The rear end of a plug-in fan needs a carrier for its connector board that lets 5.5 l/s of air in. Datum: the fan's inlet face and axis; mm, z up.

- Fan: 40 square, bore 38. M3 screws at ±16, ±16, their heads (5.6) bearing 3 behind the face. 1.55 holes, 2 deep, at y ±18, z -12.6. A tab, 1.2 x 5.5, stands 1 proud at y -20, z 8 to 13.5.
- Board: 38.6 x 10 x 1.6, underside at z 8.9, from x 15 to 25; 3.2 holes at x 20, y ±14.5. A connector 11.75 wide hangs 3.5 below its middle.
- Eight 0.8 leads arrive at y 16.5 to 19.1, z 9.7 to 12.3, and turn inward to it.
- Bay: 40.8 square. A 4 mm pin hangs 5 from its roof at x 7.3; it must centre this end and stop an upside-down module.

The socket's grip on the board is the main service load. Air to 60 °C, UL 94 V-0; 100,000 a year.

One injection moulding in PC-ABS V0 does all of this. The core forms the air's way, and a slide from above forms fork, shelf and screw pilots.

A base 3 mm thick and 39.4 square lies under the screw heads, round an opening 33.6 mm wide and 30.8 high. Two 1.4 mm pegs and a notch for the fan's tab set it in place. Cheeks at both sides rise to the shelf, which has a window in its middle for the hanging connector. Under the board's holes the rim is 4.5 mm deep, with 2.3 mm pilots in which ST2.9 tapping screws form their own thread.

The fork at the top has a slot of 4.6 mm, so the pin has 0.3 mm a side; its mouth opens to nearly 15 mm to find the pin. At the bottom a tab runs 12.5 mm back. Upside down, it meets the pin, whose near side is at 5.3, and stops the module 7 mm short.

A ramp, 2.8 mm long, brings the leads 2.3 mm inward, to the cheek's inner side.

The model, in FreeCAD:

```python
"""Bracket."""

import FreeCAD as App
import Part
from FreeCAD import Vector
from math import degrees, radians, sqrt, tan

DRAFT = 0.6  # degrees, on moulded walls
SLOPE = tan(radians(DRAFT))
FAN, FAN_R, HOLES, SCREW_HOLE = 40, 3, 32, 3.4  # standard fan 40, holes 32 apart
LAND = HOLES / 2 - SCREW_HOLE / 2 - 2  # lead channel and bracket's opening leave a wall of 2 round the upper screws
CHANNEL_Z = (9.7, LAND)
CHANNEL_LIP = (0.9, 1.5)
LUG_T = 1.2
LUG_PLAY = 0.15
KEY_Z, KEY_LEN = (8, 13.5), 1  # tab on the inlet's mouth, in a notch of the bracket
PEGS = [(-18, -12.6), (18, -12.6)]
PEG_D = 1.4
PEG_LEN = 1.5
LEAD_IN = 0.25
PILOT = 2.3
BRACKET, BASE_T, OPENING_R, CHEEK_IN, CHEEK_TOP, CHEEK_FOOT = 39.4, 3, 19, 16.8, 13, -11
RAMP_LEN, RAMP_IN = 4, 3.3  # turns the leads inward
SHELF_X, SHELF_END, SHELF_Z, SHELF_T, RIM_X, RIM_T = 15, 25, 8.9, 1.9, 13.8, 4.5
CHEEK_EDGE = [(SHELF_X, SHELF_Z), (SHELF_X - 0.3, 10.5), (BASE_T, CHEEK_TOP)]  # rises in front of the board
RIM = [(RIM_X, BRACKET / 2), (22, 17.9, 3), (SHELF_END, 11.5, 3)]
SHELF_WINDOW = [(0, CHEEK_IN + 1), (16.5, CHEEK_IN + 1), (16.5, 11.2, 2.5), (22.8, 11, 0.5)]
FORK_Z, FORK_RIM, FORK_DEEP = 15, 1.8, 1
FORK = [(-3, 14), (8, 10.9, 6), (19, 10.9, 2.5), (19, 6, 2.5), (12.8, 2.3, 3), (4.7, 2.3, 2.1)]  # straddles the chassis's guide pin
SILL, TAB_T, TAB_END = 3.9, 2.4, 12.5  # the tab thickens toward the sill that carries it
TAB = [(1, 7), (BASE_T, 7), (BASE_T, 4.8, 1.5), (TAB_END, 4.6, 1.5)]
BOARD_LEN = 10
BOARD_HOLES = 29
BOARD_X = SHELF_X + BOARD_LEN / 2
CORNERS = [(y * HOLES / 2, z * HOLES / 2) for y in (-1, 1) for z in (-1, 1)]

X, Y, Z = Vector(1, 0, 0), Vector(0, 1, 0), Vector(0, 0, 1)
PLANES = {"XY": (Z, 0), "XZ": (X, 90), "YZ": (Vector(1, 1, 1), 120)}  # axis and angle that bring XY there


def stand(shape, plane):
    return shape.rotated(Vector(), *PLANES[plane])


def outward(a, b):
    """Normal of the wall from a to b, anticlockwise."""
    along = (b - a).normalize()
    return Vector(along.y, -along.x, 0)


def turns(corners):
    """Corners (x, y) or (x, y, radius) as (centre, radius, normal before, normal after), anticlockwise.

    The radius is negative where the outline turns clockwise.
    """
    points = [Vector(c[0], c[1], 0) for c in corners]
    anticlockwise = sum(a.x * b.y - a.y * b.x for a, b in zip(points, points[1:] + points[:1])) > 0
    if not anticlockwise:
        points.reverse()
        corners = corners[::-1]
    found = []
    for i, corner in enumerate(corners):
        before = outward(points[i - 1], points[i])
        after = outward(points[i], points[(i + 1) % len(points)])
        radius = corner[2] if len(corner) > 2 else 0
        if before.cross(after).z < 0:
            radius = -radius
        centre = points[i] - (before + after) * (radius / (1 + before.dot(after)))
        found.append((centre, radius, before, after))
    return found


def ends(turn, inset):
    """Where a turn starts and ends, once the outline has shrunk by inset."""
    centre, radius, before, after = turn
    if radius == 0 and before.cross(after).z > 0:  # stays sharp
        corner = centre - (before + after) * (inset / (1 + before.dot(after)))
        return corner, corner
    return centre + before * (radius - inset), centre + after * (radius - inset)


def turned_face(path, inset=0):
    edges = []
    for turn, following in zip(path, path[1:] + path[:1]):
        start, end = ends(turn, inset)
        if (end - start).Length > 1e-6:
            centre, radius, before, after = turn
            middle = centre + (before + after).normalize() * (radius - inset)
            edges.append(Part.Arc(start, middle, end).toShape())
        beyond = ends(following, inset)[0]
        if (beyond - end).Length > 1e-6:
            edges.append(Part.LineSegment(end, beyond).toShape())
    return Part.Face(Part.Wire(edges))


def outline(corners):
    """A face through corners (x, y), or (x, y, radius) where they are rounded."""
    return turned_face(turns(corners))


def drafted(path, height):
    """A solid that rises from XY and narrows by the draft."""
    inset, rise = height * SLOPE, Vector(0, 0, height)
    faces = [turned_face(path), turned_face(path, inset).translated(rise)]
    for turn, following in zip(path, path[1:] + path[:1]):
        low_start, low_end = ends(turn, 0)
        high_start, high_end = ends(turn, inset)
        if (high_end - high_start).Length > 1e-6:
            centre, radius, before, after = turn
            side = Part.LineSegment(low_start, high_start + rise).toShape()
            faces.append(side.revolve(centre, before.cross(after), degrees(before.getAngle(after))))
        low_next, high_next = ends(following, 0)[0], ends(following, inset)[0]
        if (low_next - low_end).Length > 1e-6:
            wall = [low_end, low_next, high_next + rise, high_end + rise, low_end]
            faces.append(Part.Face(Part.makePolygon(wall)))
    return Part.makeSolid(Part.Shell(faces))


def mirrored(half):
    return half + [(x, -y, *radius) for x, y, *radius in reversed(half)]


def prism(face, plane="XY", reach=30):
    """The face, drawn out to both sides of the plane."""
    return stand(face.translated(Vector(0, 0, -reach)).extrude(Vector(0, 0, 2 * reach)), plane)


def pegs(length):
    """They point along -x from x = 0."""
    shapes = []
    for y, z in PEGS:
        shank = Part.makeCylinder(PEG_D / 2, length - LEAD_IN, Vector(0, y, z), -X)
        tip = Part.makeCone(PEG_D / 2, PEG_D / 2 - LEAD_IN, LEAD_IN, Vector(LEAD_IN - length, y, z), -X)
        shapes.append(shank.fuse(tip))
    return shapes


def screw_lands(length):
    """The corners round the upper screws, on which their heads bear."""
    lands = []
    for side in (-1, 1):
        land = outline(
            [(side * LAND, LAND, FAN_R), (side * FAN / 2, LAND), (side * FAN / 2, FAN / 2), (side * LAND, FAN / 2)]
        )
        lands.append(stand(land.extrude(Vector(0, 0, length)), "YZ"))
    return lands


def bracket_opening():
    """The air's way through the bracket; it narrows toward the shelf."""
    low = SILL - BRACKET / 2
    y_foot = sqrt(OPENING_R**2 - CHEEK_FOOT**2)
    right = Vector(y_foot / OPENING_R, CHEEK_FOOT / OPENING_R, 0)
    left = Vector(-right.x, right.y, 0)
    path = [
        (Vector(), OPENING_R, left, right),
        (right * OPENING_R, 0, right, -Y),
        (Vector(CHEEK_IN, CHEEK_FOOT, 0), 0, -Y, X),
        (Vector(CHEEK_IN, FORK_Z, 0), 0, X, Y),
        (Vector(-CHEEK_IN, FORK_Z, 0), 0, Y, -X),
        (Vector(-CHEEK_IN, CHEEK_FOOT, 0), 0, -X, -Y),
        (left * OPENING_R, 0, -Y, left),
    ]
    above_sill = outline([(0, low), (SHELF_END, low + SHELF_END * SLOPE), (SHELF_END, FAN / 2), (0, FAN / 2)])
    return (
        stand(drafted(path, SHELF_END), "YZ")
        .common(prism(above_sill, "XZ"))
        .common(prism(outline(mirrored(SHELF_WINDOW))))
        .cut(screw_lands(BASE_T))
    )


def lead_ramp():
    """Brings the leads in from the fan's channel."""
    lip = FAN / 2 - CHANNEL_LIP[0]
    ramp = outline([(0, lip - RAMP_IN), (RAMP_LEN, lip - RAMP_IN), (0, lip)])
    return ramp.translated(Vector(0, 0, CHANNEL_Z[0])).extrude(Vector(0, 0, CHANNEL_Z[1] - CHANNEL_Z[0]))


def key_notch():
    low, high = KEY_Z
    return Part.makeBox(
        KEY_LEN + LUG_PLAY, LUG_T + 2 * LUG_PLAY, high - low + 4 * LUG_PLAY, Vector(0, -FAN / 2, low - 2 * LUG_PLAY)
    )


half, rim, shelf, lift = BRACKET / 2, SHELF_Z - RIM_T, SHELF_Z - SHELF_T, SHELF_END * SLOPE / 2

# rim under the shelf
shelf_rim = prism(outline(mirrored(RIM))).common(
    prism(outline([(RIM_X, rim), (SHELF_END, rim + lift), (SHELF_END, SHELF_Z), (RIM_X, SHELF_Z)]), "XZ")
)

# cheeks and shelf
cheeks = prism(
    outline([(0, CHEEK_FOOT), (BASE_T, CHEEK_FOOT), (RIM_X, rim), (RIM_X, shelf), (SHELF_END, shelf + lift), (SHELF_END, SHELF_Z),
             *CHEEK_EDGE, (0, CHEEK_TOP)]),
    "XZ",
)

base = Part.makeBox(BASE_T, BRACKET, BRACKET, Vector(0, -half, -half)).cut(
    [Part.makeCylinder(SCREW_HOLE / 2, BASE_T, Vector(0, y, z), X) for y, z in CORNERS]
)

tab = prism(outline(mirrored(TAB))).common(
    prism(outline([(0, -half), (TAB_END, -half), (TAB_END, TAB_T - half), (0, SILL - half)]), "XZ")
)

fork_path = turns(mirrored(FORK))
fork = drafted(fork_path, half - FORK_Z + 0.5).translated(Vector(0, 0, FORK_Z - 0.5))
fork_recess = turned_face(fork_path, FORK_RIM).translated(Vector(0, 0, half)).extrude(Vector(0, 0, -FORK_DEEP))

envelope = stand(
    drafted(turns([(-half, -half, FAN_R), (half, -half, FAN_R), (half, half, FAN_R), (-half, half, FAN_R)]), SHELF_END),
    "YZ",
)

board_holes = [
    Part.makeCylinder(PILOT / 2, RIM_T, Vector(BOARD_X, y, SHELF_Z), -Z) for y in (-BOARD_HOLES / 2, BOARD_HOLES / 2)
]

result = (
    shelf_rim.fuse(cheeks)
    .fuse(base)
    .fuse(tab)
    .fuse(fork)
    .removeSplitter()
    .cut(fork_recess)
    .common(envelope)
    .cut(bracket_opening())
    .cut(lead_ramp())
    .cut(key_notch())
    .fuse(pegs(PEG_LEN))
    .cut(board_holes)
    .removeSplitter()
)
Part.show(result)
```
